- Main burner of a propane grill: mixes gas with air and spreads 3.8 kW of flame under its share of the grids.
- Datum: centre of the mouth, x into the firebox, y sideways, z up.
- A 1.05 mm orifice at 2.74 kPa ends on the axis at x = 7. A sleeve with 19.2 mm bore and two 12 mm side openings at x = 10 fits over the mouth; its 2.9 mm screw goes in on top at x = 10.
- Firebox front wall at x = 21, back wall at x = 351. Neighbouring burners are centred 144 mm away or more.
- One electrode sparks at x = 96, with its tip 51.5 mm to one side of the axis. It must light every port.
- The burner is held at x = 295, on a rail 11.5 mm below the axis, by a screw through a 2 mm tab. The tab is a separate piece, welded under the tube's far bend.
- Runs at about 500 °C, with grease and damp.
- Four on each grill: 40,000 a year.

A single spark has to light everything, so the ports form one unbroken row. At 7 mm pitch, 72 ports need about 500 mm, and the firebox is only 330 mm deep. The tube is therefore bent into a U with the row along its outside.

It is 19 × 1 mm stainless 304 tube, which resists heat and grease. All bends have 38 mm radius, two diameters, so the tube bends without collapsing. Two 40 degree bends first carry the feed leg 38 mm sideways, which centres the U on the mouth. The return leg then passes the electrode with a 4 mm gap. Its end is pressed flat and shut.

The ports are 2.4 mm, 326 mm² in all, or about 12 W per mm². Two 12 mm air windows at x = 10 together have 226 mm², the same as the tube's 17 mm bore.

Ports on and near the U are drilled after bending, which would distort them.

CAD program (FreeCAD, mm):

```python
"""Burner."""

from math import cos, pi, radians, sin
import FreeCAD as App
import Part
from FreeCAD import Vector

T = 1
TUBE_D = 19
TUBE_R = 38
AIR_D, AIR_AT, SHUTTER_PILOT = 12, 10, 2.3
BURNER_FEEDS, BURNER_SWAY, BURNER_FLAT = (38, 31.5, 166.5, 248), 40, 15
PORT_D, PORT_PITCH, PORT_COUNTS = 2.4, 7, (22, 21, 29)  # on the feed leg, the bend and the return leg


def stadium(thick, wide, z):
    """Four edges round the z axis at height z: a circle if thick = wide, else a flat along y."""
    if wide > thick:
        x, y = thick / 2, (wide - thick) / 2
    else:
        x, y = thick / 2 * cos(1), wide / 2 * sin(1)
    p1, p2, p3, p4 = Vector(-x, y, z), Vector(-x, -y, z), Vector(x, -y, z), Vector(x, y, z)
    if wide > thick:
        left, right = Part.LineSegment(p1, p2), Part.LineSegment(p3, p4)
    else:
        left = Part.Arc(p1, Vector(-thick / 2, 0, z), p2)
        right = Part.Arc(p3, Vector(thick / 2, 0, z), p4)
    bottom = Part.Arc(p2, Vector(0, -wide / 2, z), p3)
    top = Part.Arc(p4, Vector(0, wide / 2, z), p1)
    return Part.Wire([side.toShape() for side in (left, bottom, right, top)])


def pressed_end(placement, d, wall, length):
    """A tube's end, pressed shut beyond placement; the flat stands along the placement's y."""
    wide, run, bore = pi * (d - wall) / 2 + wall, 1.2 * d, d - 2 * wall
    outside = Part.makeLoft([stadium(d, d, 0), stadium(2 * wall, wide, run)], True, True)
    inside = Part.makeLoft([stadium(bore, bore, 0), stadium(0.1, wide - 2 * wall, run)], True, True)
    flat = Part.Face(stadium(2 * wall, wide, run)).extrude(Vector(0, 0, length))
    end = flat.fuse(outside).cut(inside)
    end.Placement = placement
    return end


def burner_ports(x, y):
    """One unbroken row along the outside of the U, so that the flame runs from the electrode to every port."""
    feed, bend, back = PORT_COUNTS
    z_axis = Vector(0, 0, 1)
    places = [App.Placement(Vector(-k * PORT_PITCH, 0, 0), App.Rotation()) for k in range(feed, 0, -1)]
    places += [App.Placement(Vector(), App.Rotation(z_axis, 180 * k / bend)) for k in range(bend)]
    places += [App.Placement(Vector(-k * PORT_PITCH, 0, 0), App.Rotation(z_axis, 180)) for k in range(back)]
    outside = App.Placement(Vector(0, -TUBE_R - TUBE_D / 2, 0), App.Rotation(Vector(1, 0, 0), 90))
    centre = App.Placement(Vector(x, y, 0), App.Rotation())
    return [centre * p * outside for p in places]


def make_burner():
    """Along +x from its mouth, where the air enters by two windows."""
    a, b, c, d = BURNER_FEEDS
    shut = BURNER_FLAT + 1.2 * TUBE_D
    sway = radians(BURNER_SWAY)
    bend = Vector(TUBE_R * sin(sway), -TUBE_R * (1 - cos(sway)), 0)
    half_bend = Vector(TUBE_R * sin(sway / 2), -TUBE_R * (1 - cos(sway / 2)), 0)

    # the centre of the U
    x = a + 2 * bend.x + b * cos(sway) + c
    y = TUBE_R + 2 * bend.y - b * sin(sway)

    p1 = Vector(a, 0, 0)
    p2 = p1 + bend
    p3 = p2 + Vector(b * cos(sway), -b * sin(sway), 0)
    p4 = p3 + bend
    p5 = Vector(x, y - TUBE_R, 0)
    p6 = Vector(x, y + TUBE_R, 0)
    p7 = Vector(x - (d - shut), y + TUBE_R, 0)
    path = Part.Wire([
        Part.LineSegment(Vector(0, 0, 0), p1).toShape(),
        Part.Arc(p1, p1 + half_bend, p2).toShape(),
        Part.LineSegment(p2, p3).toShape(),
        Part.Arc(p3, p4 - half_bend, p4).toShape(),
        Part.LineSegment(p4, p5).toShape(),
        Part.Arc(p5, Vector(x + TUBE_R, y, 0), p6).toShape(),
        Part.LineSegment(p6, p7).toShape(),
    ])
    outer, inner = [
        path.makePipeShell([Part.Wire(Part.Circle(Vector(0, 0, 0), Vector(1, 0, 0), r).toShape())], True, False)
        for r in (TUBE_D / 2, TUBE_D / 2 - T)
    ]
    tube = outer.cut(inner)

    end = App.Placement(p7, App.Rotation(Vector(0, 1, 0), Vector(0, 0, -1), Vector(-1, 0, 0), "ZXY"))
    burner = tube.fuse(pressed_end(end, TUBE_D, T, BURNER_FLAT))

    # each port is drilled from 1 above the tube, through its outer wall only
    ports = []
    for place in burner_ports(x, y):
        drill = Part.makeCylinder(PORT_D / 2, 6, Vector(0, 0, -5))
        drill.Placement = place
        ports.append(drill)
    windows = Part.makeCylinder(AIR_D / 2, 2 * TUBE_D, Vector(AIR_AT, -TUBE_D, 0), Vector(0, 1, 0))
    pilot = Part.makeCylinder(SHUTTER_PILOT / 2, 6, Vector(AIR_AT, 0, TUBE_D / 2 - 5))
    return burner.cut(ports).cut(windows).cut(pilot)


result = make_burner()
Part.show(result)
```
